Between the low-voltage and high-voltage coils on each limb of a 10 kV oil transformer, a solid wall has to divide the oil gap, which is tested at 28 kV AC and 75 kV impulse. Seen from above, the inner coil is a rounded rectangle, 102 mm from its axis to each long side and 176 mm to each end; on its front end a covered copper bar, 62 mm wide, stands out by 11 mm, and the outer coil keeps 16 mm from coil and covered bar alike. The copper is 640 mm high, the supports above and below the coils are 680 mm apart, a short circuit drives the two coils away from each other, the oil reaches 100 °C, and 900 walls are needed a year.

At the impulse test the gap sees 75 / 16 = 4.7 kV/mm on average, and fibres or bubbles in open oil could line up across it. The barrier is a closed wall of wound insulation, 2 mm thick, that breaks this path into 10 mm of oil on the low-voltage side and 4 mm on the other. Spacing strips fit into both. As the coils push apart in a fault, the wall needs no strength against them.

Its inside measures 224 mm across the long sides and 383 mm from end to end. The front is built out by 11 mm, with slanted flanks: a plain wall 10 mm off the coil would run into the bar. Winding it in place follows this shape without a joint.

The wall is 680 mm high, the full distance between the supports. It so stands 20 mm past the copper at each end and lengthens the way round its edges.

CAD program (build123d, mm):

```python
"""Barrier."""

from math import acos, cos, sin, tan
from build123d import *

UP = (0, 0, 1)
FORM_X, FORM_Y = 30, 99  # centres of the corners
BAR_T = 10
BAR_COVER_T = 1
LV_R = (46, 77)
LV_DUCT = 59
BARRIER_R = (87, 89)
HV_DUCT = 109
HUMP = BAR_T + BAR_COVER_T  # barrier and HV coil are built out by so much over the finish bar, which thus has the whole gap
HUMP_SLANT = acos(LV_R[1] / (LV_R[1] + HUMP))
COOLING_DUCT = 5
DUCT_BLEND = 2.5
WINDING_H, END_RING_H = 640, 20  # the copper, and the insulation beyond each of its ends
COIL_H = WINDING_H + 2 * END_RING_H


def layer(r):
    """The outline of a layer with that corner radius. Its long sides lie further in by the ducts under it; outside the LV coil it has the hump."""
    inset, crest = COOLING_DUCT * sum(r > duct for duct in (LV_DUCT, HV_DUCT)), r - LV_R[1]
    with BuildSketch() as s:
        RectangleRounded(2 * (FORM_X + r), 2 * (FORM_Y + r), r)
        if inset:
            Rectangle(2 * (FORM_X + r - inset), 2 * (FORM_Y + r), mode=Mode.INTERSECT)
            columns = s.vertices().group_by(Axis.X)
            fillet(columns[0] + columns[-1], r - DUCT_BLEND * inset)
        if crest > 0:
            half = [(FORM_X + crest * tan(HUMP_SLANT / 2), -FORM_Y - r - HUMP), (FORM_X + r * sin(HUMP_SLANT), -FORM_Y - r * cos(HUMP_SLANT))]
            Polygon(*half, *[(-x, y) for x, y in half[::-1]], align=None)
            fillet(s.vertices().group_by(Axis.Y)[0], crest)
    return s.sketch


radii = BARRIER_R
height = COIL_H

inside, outside = (layer(r) for r in radii)
with BuildPart() as p:
    extrude(outside, amount=height, dir=UP)
    extrude(inside, amount=height, dir=UP, mode=Mode.SUBTRACT)

result = p.part
```
